Fitters align a wafer-handling unit with a thin hand gauge that they hold against its right side. This piece gives the gauge its reference. Positions are from the front edge of the unit's base plate (rearward) and from its mounting face (upward).
- An upright face 15 mm behind the front edge.
- Below it, a ledge at height 117.5 that projects 1 mm forward, on which the gauge stands.
- Both reach 10 mm out from the side plate.
- Side plate: upright, 8 mm thick, with M3 threads at height 120.5, 19.5 and 28.5 mm behind the front edge.
- Nothing may stand out beyond the tab's outer end.
- Only hand force; clean room.
- One per unit, 300 units a year.

Two square faces and a step call for a small milled block. Aluminium 6061-T6 is stiff enough for hand force and cuts cleanly from bar.

The block is 10 x 19 x 10 mm with its lip. The 18 mm length above the lip holds both screws, 9 mm apart, with 1.25 mm of metal outside each sunk head. The heads lie 3.4 mm deep, so the outer end stays clear.

The last cut takes the front back by 1 mm and leaves a lip 2 mm high along the bottom. Face and ledge therefore come from the same set-up, and their corner is true. The 3.4 mm screw holes leave a little play, so the tab is set in place before tightening.

The part in build123d (millimetres):

```python
"""Datum tab.

The origin lies on the side plate's outer face, 24 behind the front edge and 120.5 above the mounting face;
x points out from the side plate, y rearward and z up.
"""

import math
from collections import namedtuple
from build123d import *

TAB = (10, 18, 10)
TAB_PITCH = 9
TAB_LIP = (1, 2)                                    # along its lower front edge
WAYS = {"+X": (1, 0, 0), "-X": (-1, 0, 0), "+Y": (0, 1, 0), "-Y": (0, -1, 0), "+Z": (0, 0, 1), "-Z": (0, 0, -1)}
POINT = 0.3                                         # a 118 degree drill point, in diameters
M3_HEAD = (6.5, 3.4)
Holes = namedtuple("Holes", "kind name points way d depth through head sink pitch slope", defaults=(False, None, None, None, 45))


def drilled(*sizes, **more):
    return Holes("drill", *sizes, **more)


def pilot(h):
    """Diameter and depth of the drill that goes before a tap or a reamer."""
    if h.kind == "tap":
        return round(round((h.d - h.pitch) * 20) / 20, 2), h.depth + 3 * h.pitch
    return (round((h.d - (0.15 if h.d < 5 else 0.2)) * 20) / 20, h.depth + 1) if h.kind == "ream" else (h.d, h.depth)


def lead_in(h):
    """Diameter of the chamfer at a hole's mouth."""
    return h.sink or {"ream": h.d + 0.6, "bore": h.d + 0.8}.get(h.kind)


def mouths(h, below=0):
    """Places at the holes, with z pointing out of them."""
    way = Vector(WAYS[h.way])
    return [Plane(Vector(p) + way * below, z_dir=-way).location for p in h.points]


def cut_holes(table):
    for h in table:
        r, top = h.d / 2, h.head[1] if h.head else 0
        side = [(0, 0), (h.head[0] / 2, 0), (h.head[0] / 2, top)] if h.head else [(0, 0)]
        side += [(lead_in(h) / 2, top), (r, top + (lead_in(h) / 2 - r) / math.tan(math.radians(h.slope)))] if lead_in(h) else [(r, top)]
        side.append((r, h.depth))
        core, deep = pilot(h)
        if h.through or h.kind in ("bore", "recess"):
            side.append((0, h.depth))
        else:
            side += [(core / 2, h.depth), (core / 2, deep)] * (deep > h.depth) + [(0, deep + POINT * core)]
        with Locations(*mouths(h)):
            add(Solid.revolve(Face(Wire.make_polygon([(a, 0, -b) for a, b in side])), 360, Axis.Z), mode=Mode.SUBTRACT)


def slab(x0, x1, y0, y1, z0, z1, mode=Mode.ADD):
    with Locations((x0, y0, z0)):
        Box(x1 - x0, y1 - y0, z1 - z0, align=Align.MIN, mode=mode)


TAB_SCREWS = drilled("screws", [(TAB[0], s * TAB_PITCH / 2, 0) for s in (-1, 1)], "-X", 3.4, TAB[0], through=True, head=M3_HEAD)
holes = (TAB_SCREWS,)
lip = TAB_LIP[1]

with BuildPart() as p:
    Box(*TAB, align=(Align.MIN, Align.CENTER, Align.CENTER))
    slab(0, TAB[0], -TAB[1] / 2 - TAB_LIP[0], 0, -TAB[2] / 2, lip - TAB[2] / 2)
    cut_holes(holes)

result = p.part
```
